- Upright that carries a milk tank's cradle on an iron bracket and lets its height be set.
- Datum: the bracket's machined top.
- Bracket: M10 thread 13.5 mm deep in a hole drilled to 16 mm, under a 2 mm washer of 20 mm diameter.
- Cradle seat: M18x1.5 right through, from 35 to 58 mm at the normal setting. It must go 1 mm lower and 3 mm higher. A part lies flat across its top, so nothing may stand out there.
- A lock nut of the same thread, 10 mm high, tightens up against the seat from below.
- Load: 70 N of milk, centred, plus the tank and its cradle.
- Splashed with milk and water.
- Quantity: 1,500 a year.

The load is small and central, so the threads and the height range set the shape. I turn the post from free-cutting steel 11SMnPb30 and have it zinc-plated, because blackening alone wouldn't keep milk and water from rusting the threads that set the height. The plating is 5 to 8 µm thick, which threads cut to 6g have room for.

Below is an M10 stud, 14 mm long. Through the washer it goes 12 mm into the bracket, short of the thread's end. A 7.8 mm relief under the shoulder lets the 18 mm body seat squarely on the washer.

The body's top is 54 mm above the bracket. At the lowest setting the seat's top is at 57 mm, so the post stays 3 mm under it. At the highest setting 15 mm of full thread still engages, below the 1 mm chamfer.

The M18x1.5 thread starts 22 mm above the bracket. The nut's lower face comes down to 24 mm, so it always runs on full thread.

An 8 mm hexagon socket in the top, 8 mm deep, takes the key that tightens the post. No spanner flats interrupt the thread.

The model, in CadQuery:

```python
"""Post.

z = 0 is the shoulder, which sits on the washer, 2 mm above the bracket's top.
POST_Z (the bracket's top) and POST_TOP are heights above the bench.
Finish: zinc plating, 5 to 8 µm; both threads are cut to 6g before it.
"""

import math
import cadquery as cq

POST_Z = 285
POST_TOP = 339

top = POST_TOP - POST_Z - 2
POST = [
    (0, -14), (4, -14), (5, -13), (5, -2.5), (3.9, -2.5), (3.9, 0),
    (8.5, 0), (9, 0.5), (9, top - 1), (8, top), (0, top),
]  # M10 below, M18x1.5 above to set the tank's height
POST_KEY = 8

# a hole with a drill's point
bore = (
    cq.Workplane("XZ")
    .polyline([
        (0, top),
        (POST_KEY / 2, top),
        (POST_KEY / 2, top - 11),
        (0, top - 11 - POST_KEY / 2 / math.tan(math.radians(70))),
    ])
    .close()
    .revolve(360, (0, 0, 0), (0, 1, 0))
)

# for the key that tightens it
key = (
    cq.Workplane("XY", origin=(0, 0, top))
    .polygon(6, POST_KEY / math.cos(math.radians(30)))
    .extrude(-8)
)

post = (
    cq.Workplane("XZ")
    .polyline(POST)
    .close()
    .revolve(360, (0, 0, 0), (0, 1, 0))
    .cut(bore)
    .cut(key)
)

result = post
```
